Housing for the electronics of a mower's charging station. x runs from the parked mower's axle toward the station, y from the centre, z from the ground.
- Stands on the base at z 34.5, inside a recess reaching x 491 and y ±153.
- Front panel: outer face at x 413. From z 167 up, its chin, 96 wide, reaches forward to x 375, under the edge of the housing's roof at x 385. Four 3.9 thread-forming screws at (y, z) = (±118, 60) and (±88, 126) pull it onto seats at x 462.
- Circuit board, 100 x 90, centred at z 120, rests at x 462; 2.9 screws at (±42, 83) and (±42, 138).
- Wire terminal at the back, y 0, z 62: opening 24 x 18, snaps behind a wall 3 thick. Supply socket at y 45, z 52: 12 mm thread.
- Two round trims, 52 across, on top at (441, ±122), each on one 3.9 screw from inside.
- Three 3 mm light pipes must show on top at x 424, y -16, 0 and 16, through a clear film, 40 x 86, that is glued on the roof over their holes and keeps the rain out.
- Rain from all sides (IPX4), full sun.
- 20,000 a year.

Years of sun decide the material: ASA keeps its colour and toughness outdoors. The board and its wiring go in from the front, so I leave the tower open there and below, and mould it along x. One core then forms the inside with 3 mm walls.

The body is 304 wide with shoulders at z 151, which carry the two trims. A narrower head, 122 wide, rises to z 212 at its brow. Its roof slopes back, so rain runs off behind, and carries the three light-pipe holes.

Bosses grow forward from the back wall and all end at x 462, which gives board and front panel one common plane. They are 8.2 across for the 3.9 screws and 6.2 for the 2.9.

The back leans by 22 mm over 210. Terminal and socket need upright faces, so each gets a sunk seat with a wall 3 thick.

Two slots low in each end wall let the housing breathe. Side cores form them. The two screw holes in the shoulders and the three light-pipe holes also lie across the draw, and need cores from above.

The part in CadQuery (millimetres):

```python
"""Dock tower. Open toward the mower and below."""

import math
import cadquery as cq

WALL = 3.0
BOSS, PILOT, CLEAR = 8.2, 3.1, 4.3      # for thread-forming screws 3.9
S_BOSS = 6.2
S_PILOT = 2.3
TOWER_Z = 34.5
TOWER_X, TOWER_W, SHOULDER_Z, HUMP_W, BROW_X = (413, 490), 304, 151, 122, 385
HUMP = [(BROW_X, 212, 0), (444, 198.5, 40), (472, 173, 28), (477, 130, 0)]
CAP_AT = (441, 122)
TOWER_SCREWS = [(118, 60), (88, 126)]
DOCK_BOARD_AT = (462, 0, 120)
DOCK_SCREWS = [(42, 83), (42, 138)]
TERMINAL_AT, TERMINAL, SOCKET_AT, SOCKET_D = (0, 62), (24, 18), (45, 52), 12   # (y, z)
VENT_AT, VENT = (431, 49), (12, 13)                                            # (x, z) in each end wall
LAMPS_X = 424
LAMPS_Y = (-16, 0, 16)
LIGHT_PIPE_D = 3


def tan(degrees):
    return math.tan(math.radians(degrees))


def outline(plane, corners, grow=0.0):
    """A closed wire with counterclockwise corners (u, v) or (u, v, radius), its edges moved outward by grow."""
    points = [cq.Vector(c[0], c[1]) for c in corners]
    path = plane
    for k, corner in enumerate(corners):
        a = (points[k] - points[k - 1]).normalized()
        b = (points[(k + 1) % len(points)] - points[k]).normalized()
        at = points[k] + (a + b).cross(cq.Vector(0, 0, 1)) * (grow / (1 + a.dot(b)))
        r = max(corner[2] + math.copysign(grow, grow * a.cross(b).z), 0.5) if len(corner) > 2 and corner[2] else 0
        half = math.acos(a.dot(b)) / 2
        start = at - a * (r * math.tan(half))
        path = path.lineTo(start.x, start.y) if k else path.moveTo(start.x, start.y)
        if r:
            middle = at + (b - a).normalized() * (r * (1 / math.cos(half) - 1))
            end = at + b * (r * math.tan(half))
            path = path.threePointArc((middle.x, middle.y), (end.x, end.y))
    return path.close()


def oblong(size, r, at=(0, 0)):
    """The corners of a rectangle."""
    return [(at[0] + i * size[0] / 2, at[1] + j * size[1] / 2, r) for i, j in ((1, 1), (-1, 1), (-1, -1), (1, -1))]


def cone(root, tip, d, draft=0.7):
    """A boss or hole that has the diameter d at its tip and widens toward its root."""
    way = cq.Vector(tip) - cq.Vector(root)
    return cq.Solid.makeCone(d / 2 + way.Length * tan(draft), d / 2, way.Length, cq.Vector(root), way)


def pilot(mouth, end, d):
    """The cored hole of a thread-forming screw, d across where the thread grips."""
    length = (cq.Vector(end) - cq.Vector(mouth)).Length
    return cone(mouth, end, d - 2 * (length - 2 * d) * tan(0.6), 0.6)


def across(corners, y0, y1, grow=0.0):
    """A side profile, drawn in (x, z), from y0 to y1."""
    return outline(cq.Workplane("XZ", origin=(0, y0, 0)), corners, grow).extrude(y0 - y1)


def lengthwise(corners, x0, x1, grow=0.0):
    """A section (y, z) at x0, drawn to x1 and narrowing on the way."""
    return outline(cq.Workplane("YZ", origin=(x0, 0, 0)), corners, grow).extrude(x1 - x0, taper=1.0)


def tower_body(depth):
    """The tower with its shoulders and its head, measured depth inside its face."""
    back = [(300, 0), (TOWER_X[1] + 3.5, 0), (TOWER_X[1] - 18.5, 210), (300, 210)]
    base = (
        lengthwise(oblong((TOWER_W, SHOULDER_Z), 0, (0, SHOULDER_Z / 2)), 400, 500, -depth)
        .intersect(across(back, -200, 200, -depth))
        .edges().filter(lambda e: e.Center().x > 470 and abs(e.Center().y) > 100)
        .fillet(24 - depth)
        .edges().filter(lambda e: e.Center().x > 405 and e.Center().z > SHOULDER_Z - 10)
        .fillet(9 - depth)
    )
    profile = [(360, 130), *HUMP[:0:-1], (360, hump_roof(360))]
    hump = (
        lengthwise(oblong((HUMP_W, 130), 0, (0, 175)), 370, 500, -depth)
        .intersect(across(profile, -100, 100, -depth))
        .edges().filter(lambda e: e.Center().x > 380 and abs(e.Center().y) > 50 and e.Center().z > 140)
        .fillet(12 - depth)
    )
    w, z = HUMP_W / 2, SHOULDER_Z
    blend = [(w + 30, z - 20), (w + 30, z - 1.5), (w - 1.8, z - 1.5, 13), (w - 1.8, z + 14), (-w + 1.8, z + 14), (-w + 1.8, z - 1.5, 13), (-w - 30, z - 1.5), (-w - 30, z - 20)]
    return base.union(hump).union(lengthwise(blend, 400, 462 - depth, 1.2 - depth))


def either(points):
    """Points (y, z) on both sides of the centre plane."""
    return [(side * y, z) for y, z in points for side in (1, -1)]


def hump_slope():
    return (HUMP[0][1] - HUMP[1][1]) / (HUMP[1][0] - HUMP[0][0])


def hump_roof(x):
    return HUMP[0][1] - (x - BROW_X) * hump_slope()


def cap_holes():
    """For the screws of the two caps, on the shoulders of the tower, which slope by their draft."""
    shoulder = cq.Plane(
        origin=(CAP_AT[0], 0, SHOULDER_Z - (CAP_AT[0] - 400) * tan(1)),
        xDir=(1, 0, -tan(1)),
        normal=(tan(1), 0, 1),
    )
    return (
        cq.Workplane(shoulder).workplane(offset=-5)
        .pushPoints([(0, CAP_AT[1]), (0, -CAP_AT[1])])
        .circle(CLEAR / 2).extrude(95)
    )


def vents():
    """A shallow panel with two slots, in each end wall of the tower."""
    wall = TOWER_W / 2 - (VENT_AT[0] - 400) * tan(1)
    slots = [oblong((VENT[0] - 4, 2.4), 0.5, (VENT_AT[0], VENT_AT[1] + dz)) for dz in (-2.6, 2.6)]
    tools = []
    for side in (1, -1):
        tools.append(across(oblong(VENT, 0.8, VENT_AT), side * (wall - 1), side * 200))
        tools += [across(s, side * (wall - 6), side * wall) for s in slots]
    return tools


def tower_back(z):
    return TOWER_X[1] + 3.5 - 22 * z / 210


def under_tower():
    """The room below the tower's foot, which rises a little toward the back."""
    front, w = TOWER_X[0], TOWER_W / 2 + 10
    return across([(front - 20, -10), (520, -10), (520, TOWER_Z + 1.5), (front, TOWER_Z), (front - 20, TOWER_Z)], -w, w)


def back_place(at, out):
    """A workplane out from a seat sunk into the tower's leaning back wall, local z inward."""
    y, z = at
    return cq.Workplane(cq.Plane(origin=(tower_back(z + 16) + out, y, z), xDir=(0, 1, 0), normal=(-1, 0, 0)))


front = TOWER_X[0]
away = [(300, -10), (front, -10), (front, 168), (404, 184, 20), (BROW_X, 196), (BROW_X, 230), (300, 230)]
tower = tower_body(0).cut(tower_body(WALL)).cut(across(away, -200, 200)).cut(under_tower())

# Bosses for the front panel and the board
seats = [(p, BOSS, PILOT) for p in either(TOWER_SCREWS)] + [(p, S_BOSS, S_PILOT) for p in either(DOCK_SCREWS)]
for (y, z), d, _ in seats:
    tower = tower.union(cq.Workplane(obj=cone((tower_back(z) - 2.2, y, z), (DOCK_BOARD_AT[0], y, z), d)))
for (y, z), _, d in seats:
    tower = tower.cut(cq.Workplane(obj=pilot((DOCK_BOARD_AT[0], y, z), (tower_back(z) - 2.8, y, z), d)))

# Upright seats for the loop terminal and the supply socket
skin = tower_body(1)
for at, hole in (
    (TERMINAL_AT, lambda plane, grow: outline(plane, oblong(TERMINAL, 1), grow)),
    (SOCKET_AT, lambda plane, grow: plane.circle(SOCKET_D / 2 + 0.15 + grow)),
):
    tower = tower.union(hole(back_place(at, 5), 5.5).extrude(5 + WALL, taper=2).intersect(skin))
    tower = tower.cut(hole(back_place(at, 6), 3).extrude(6, taper=2))
    tower = tower.cut(hole(back_place(at, 0), 0).extrude(WALL))

# Cap screws, light pipes under the film, and vents
tower = tower.cut(cap_holes())
roof = hump_roof(LAMPS_X)
for y in LAMPS_Y:
    tower = tower.cut(cq.Workplane(obj=cone((LAMPS_X, y, roof + 50), (LAMPS_X, y, roof - 5), LIGHT_PIPE_D + 0.1)))
for vent in vents():
    tower = tower.cut(vent)

result = tower
```
